- Turning disc of a servo motor's holding brake: clamped between two flat faces when power is off, free when it is on.
- Carries a bonded friction ring on each face, 122 mm outside, 106 inside, 1 thick.
- Slides on a hexagon hub, 54 mm across flats with 8 mm corner radii, and must float along it by 0.25 mm.
- For service it is drawn off over a 52 mm bearing.
- Three 10 mm posts stand round it at R66.5 and must catch it before it drops far off centre.
- Up to 3.5 mm of thickness is available between the rings; the posts' length is then matched to it.
- Holds up to 65 N·m. Dry, near 100 °C.
- 10,000 a year.

Thickness matters twice here: it carries the torque into the hub, and, once the posts' length is set, any extra comes straight off the brake's air gap. The disc is blanked with its hexagon hole from 3 mm mild steel, then ground on both faces to 2.8 mm, so flatness and gap come from the grinder.

The hole is 54.25 mm across flats. That lets the disc float and clears the bearing, at the price of about 0.65° of free turn either way. The free turn also makes the hub bear on the ends of the six flats, not along them. 65 N·m puts about 1.1 kN on each, and the first contact there is far over the steel's 235 MPa yield. The edges bed in by about 0.02 mm, until a strip some 1.7 mm wide carries the load (1.1 kN / (2.8 × 1.7 mm) is about 231 MPa); that adds about 0.1° to the free turn, and the disc still holds. A round hole with a key would put the whole torque on one face.

The outside is 122 mm, flush with the friction rings. It leaves 0.5 mm to the posts, so a loose disc stays close enough to centre for the hub to find it.

The part in CadQuery (millimetres):

```python
"""Brake disc."""

from math import cos, radians

import cadquery as cq

DISC_T = 2.8
DISC_D = 122
BRAKE_HUB_AF = 54
BRAKE_HUB_CORNER = 8
DISC_PLAY = 0.25


def hub_hexagon(play=0):
    corner = (BRAKE_HUB_AF + play) / 2 / cos(radians(30))
    return (
        cq.Sketch()
        .regularPolygon(corner, 6)
        .vertices()
        .fillet(BRAKE_HUB_CORNER + play / 2)
    )


disc = cq.Workplane("XY").circle(DISC_D / 2).extrude(DISC_T)
hub_hole = cq.Workplane("XY").placeSketch(hub_hexagon(DISC_PLAY)).extrude(DISC_T)

result = disc.cut(hub_hole)
```
